The electronics at the back of a robot joint must read the angle of the output at the front. This rod carries the output's rotation there, on the axis.

Datum is the seat on the output's centre plug, which has an M2 thread at least 4 mm deep. The rod passes through a spinning hollow shaft with a 3 mm bore, from 1 to 31 mm behind the datum, and must not touch it. A magnet holder with a 2.55 mm bore is bonded on from 32 to 37.2 mm; a small bearing steadies it there. The sensing magnet sits right behind the rod's end, and its field must not be disturbed.

The load is only that bearing's drag. The rod is screwed in and out by the holder. Plan for 1,000 a year.

Inside a 3 mm bore, a 2.5 mm rod leaves 0.25 mm all round. It is cut from ground stock, which is already straight and to size, so only one end is machined.

Stainless 303 is practically non-magnetic, so it does not pull the field of the magnet behind it aside. It also turns and threads cleanly.

The front end carries an M2 thread 3.5 mm long. Its last 1 mm is relieved to 1.4 mm, so the shoulder seats flat on the plug and squares the rod to the axis. From that shoulder the shank is 36.7 mm long. It fills 4.7 mm of the holder for the bond and stops 0.5 mm short of the magnet's seat.

The model, in CadQuery:

```python
"""Encoder rod, drawn about Z, with +Z to the rear. Its shoulder, which meets the datum seat on the plug, is at z = 6.5."""

import cadquery as cq

EDGE = 0.3
PLUG_STUB = (3, 6.5)
ROD_D, ROD_SCREW, ROD_THREAD, ROD_RELIEF, ROD_END = 2.5, 2, 3.5, (0.7, 1), 43.2

ROD_Z = PLUG_STUB[1] - ROD_THREAD
ROD_SECTION = [
    (0, ROD_Z),
    (ROD_SCREW / 2 - EDGE, ROD_Z),
    (ROD_SCREW / 2, ROD_Z + EDGE),
    (ROD_SCREW / 2, PLUG_STUB[1] - ROD_RELIEF[1]),
    (ROD_RELIEF[0], PLUG_STUB[1] - ROD_RELIEF[1]),
    (ROD_RELIEF[0], PLUG_STUB[1]),
    (ROD_D / 2, PLUG_STUB[1]),
    (ROD_D / 2, ROD_END),
    (0, ROD_END),
]

rod = cq.Workplane("XZ").polyline(ROD_SECTION).close().revolve(360, (0, 0, 0), (0, 1, 0))

result = rod
```
